If the latch lever of a drone's folding arm shook open in flight, the arm would fold. A second, sprung catch must hold the lever's tail.

Datum: the catch's pivot; x along the arm toward the hinge, y away from the arm.
- Pivot pin: 4.94 mm, 23.2 mm between head and clip. It passes a lug 8.6 mm wide, rounded 5.3 mm about the pivot.
- Torsion spring beside the lug: 7.4 mm outside, 4.2 mm long, pressing toward +x at (4, 17).
- Arm's surface at y −5.1 in the middle, falling 1° to both sides (−5.2 at 9 mm from the middle), usable as a stop.
- Lever's tail, shut: a flat whose ends lie 17.5 mm from the pivot, at 28° and 49° from x. As the lever shuts, the tail's lower edge leads and comes down near x 8 (8.3 at y 24, 7.8 at y 18).
- It must hold 48 N there, snap over by itself when the lever shuts, and free it within 45° by a gloved thumb.
- Outdoors; 80,000 a year.

The safest hook is one that the lever can't push aside. So its face is an arc of 18 mm about the pivot: the lever's push runs through the pin and gives no turning moment. As the hook swings in, the arc clears the tail's edge by 0.5 mm all the way. The middle of a flat face would pass it by only 0.2 mm. Castings and paint can use that up, and the catch would then hang half in. The ledge at the arc's upper end stands at 14.5 mm. A rising tail meets the arc when its top is at 13.9 mm, so it never lifts on the ledge; at 14 mm only 0.1 mm would be left.

Above the hook the back slopes away as a ramp. A closing lever runs down this ramp and swings the catch aside. A straight ramp would jam: 0.9 mm from its tip it, too, would stand square to the line from the pivot, and with a friction of 0.2 the catch would already stick 4 mm before that. So the ramp bulges, with a radius of 23.5 mm. The push passes at least 6.7 mm beside the pin and turns the catch up to a friction of 0.3 on ramp and pin. The top stands 26 mm above the pivot, for the thumb.

The body is a channel, 23 mm wide to fit the pin, with 2.5 mm cheeks. Lug and spring sit inside its 18 mm gap, and the spring presses on its inner wall. A toe on the arm's surface stops it shut, and a heel stops it 45° open, so it needs no stop pins.

48 N is little for metal, but edges and stops get knocked. I die-cast it in A380, with one slide for the channel, and drill the pivot to 5.1 mm.

The model, in build123d:

```python
"""Safety catch."""

import math
from functools import cache
from build123d import *

DRAFT = 1.0
CAST_DRAFT = 1.5
DOWN = (0, 0, -1)
CUT = Mode.SUBTRACT
LOOSE = Mode.PRIVATE


def polar(r, angle):
    return r * math.cos(math.radians(angle)), r * math.sin(math.radians(angle))


def slope(angle):
    return math.tan(math.radians(angle))


LINK_LUG = 11.5
SAFETY_TOE = 5.4
SAFETY_GAP = 9
SAFETY_HOOK = 17.5
SAFETY_OPEN = 45


def outline(points, r=0):
    """A sketch through points (x, y) or (x, y, radius); r rounds the corners that name no radius."""
    spots, runs = [Vector(p[0], p[1]) for p in points], []
    for k, (p, here) in enumerate(zip(points, spots)):
        radius = p[2] if len(p) > 2 else r
        a, b = (spots[k - 1] - here).normalized(), (spots[(k + 1) % len(spots)] - here).normalized()
        if radius:
            half = math.acos(a.dot(b)) / 2
            reach = radius / math.tan(half)
            runs.append([here + a * reach, here + (a + b).normalized() * (radius / math.sin(half) - radius), here + b * reach])
        else:
            runs.append([here])
    edges = []
    for run, following in zip(runs, runs[1:] + runs[:1]):
        if len(run) == 3:
            edges.append(Edge.make_three_point_arc(*run))
        if (run[-1] - following[0]).length > 1e-6:
            edges.append(Edge.make_line(run[-1], following[0]))
    face = Face(Wire(edges))
    return face if face.normal_at().Z > 0 else outline(points[::-1], r)


def oblong(w, h, r=0, x=0, y=0):
    return outline([(x - w / 2, y - h / 2), (x + w / 2, y - h / 2), (x + w / 2, y + h / 2), (x - w / 2, y + h / 2)], r)


def facing(at, way):
    return Plane(origin=at, z_dir=way)


def feature(solids, mode=Mode.ADD):
    """Adds solids to the piece in work, or cuts them from it, in one step; LOOSE only hands them on."""
    return solids if mode == LOOSE else add(solids, mode=mode)


def pad(sketch, start, end, draft=DRAFT, on=Plane.XY, mode=Mode.ADD):
    """Extrudes a sketch, or a list of sketches, along a plane's normal; it narrows from start to end by the draft."""
    if isinstance(sketch, list):
        return feature([pad(one, start, end, draft, on, LOOSE) for one in sketch], mode)
    place = on.offset(start).location
    if end < start:
        place, sketch = place * Rot(180, 0, 0), Rot(180, 0, 0) * sketch
    if sketch.normal_at().Z < 0:
        sketch = (Face.make_rect(1e4, 1e4) & sketch).faces()[0]
    rise = (0, 0, abs(end - start))
    return feature(place * (Solid.extrude_taper(sketch, rise, draft) if draft else Solid.extrude(sketch, rise)), mode)


def pad_both(sketch, half, draft=DRAFT, on=Plane.XY, mode=Mode.ADD):
    """Extrudes to both sides of a parting plane."""
    upper = pad(sketch, 0, half, draft, on, LOOSE)
    return feature(upper + upper.mirror(on), mode)


def turned(profile, on=Plane.XY, mode=Mode.ADD):
    """Revolves a profile of (radius, height) about a plane's normal."""
    return feature(on.location * Solid.revolve(Plane.XZ.location * outline(profile), 360, Axis.Z), mode)


def hole(at, along, d, depth, ream=False):
    return dict(at=tuple(at), along=tuple(along), d=d, depth=depth, ream=ream)


def drilled(holes):
    """Drills holes to their full-diameter depth, with the drill's point; threads stand at their major diameter."""
    drills = []
    for h in holes:
        r, depth = h["d"] / 2, h["depth"]
        mouth = [(h["tap"] / 2, -1), (h["tap"] / 2, h["tap_depth"]), (r, h["tap_depth"])] if "tap" in h else [(r, -1)]
        drills.append(turned([(0, -1), *mouth, (r, depth), (0, depth + 0.6 * r)], facing(h["at"], h["along"]), LOOSE))
    feature(drills, CUT)


def safety_channel():
    room = outline([(9, -60), (9, 14.9), (4.7, 14.9), (4.3, 30), (-20, 30), (-20, -60)])
    return pad(room, -30, 30, 0, mode=LOOSE) & pad(oblong(300, 2 * SAFETY_GAP + 120 * slope(CAST_DRAFT)), 60, -30, CAST_DRAFT, Plane.XZ, LOOSE)


SAFETY_HOLES = [hole((0, 0, LINK_LUG), DOWN, 5.1, 2 * LINK_LUG + 2)]


@cache
def safety_catch_casting():
    """Hooks over the lever's tail. The hook's face is an arc about its pivot, so the lever can't push it open; shutting, the lever swings it aside by its bulging ramp."""
    r = SAFETY_HOOK + 0.5
    corner = lambda a, b: polar(r / math.cos(math.radians((b - a) / 2)), (a + b) / 2)  # where the arc's tangents at two angles meet
    heel = polar(10, 180 - SAFETY_OPEN + math.degrees(math.asin(SAFETY_TOE / 10)))
    with BuildPart() as part:
        pad_both(outline([(5.5, -SAFETY_TOE), (6.5, 14.5, 1.5), (*corner(52, 55.3), 0.5), (*corner(30, 52), r), polar(r, 30), polar(r + 2, 31), (15.2, 19.9, 23.5), (6.6, 26, 1), (3.5, 26, 1), (-2, 9, 6), heel,
                          (-2.5, -5, 4)]), LINK_LUG)
        feature(safety_channel(), CUT)
    return part.part


with BuildPart() as part:
    add(safety_catch_casting())
    drilled(SAFETY_HOLES)

result = part.part
```
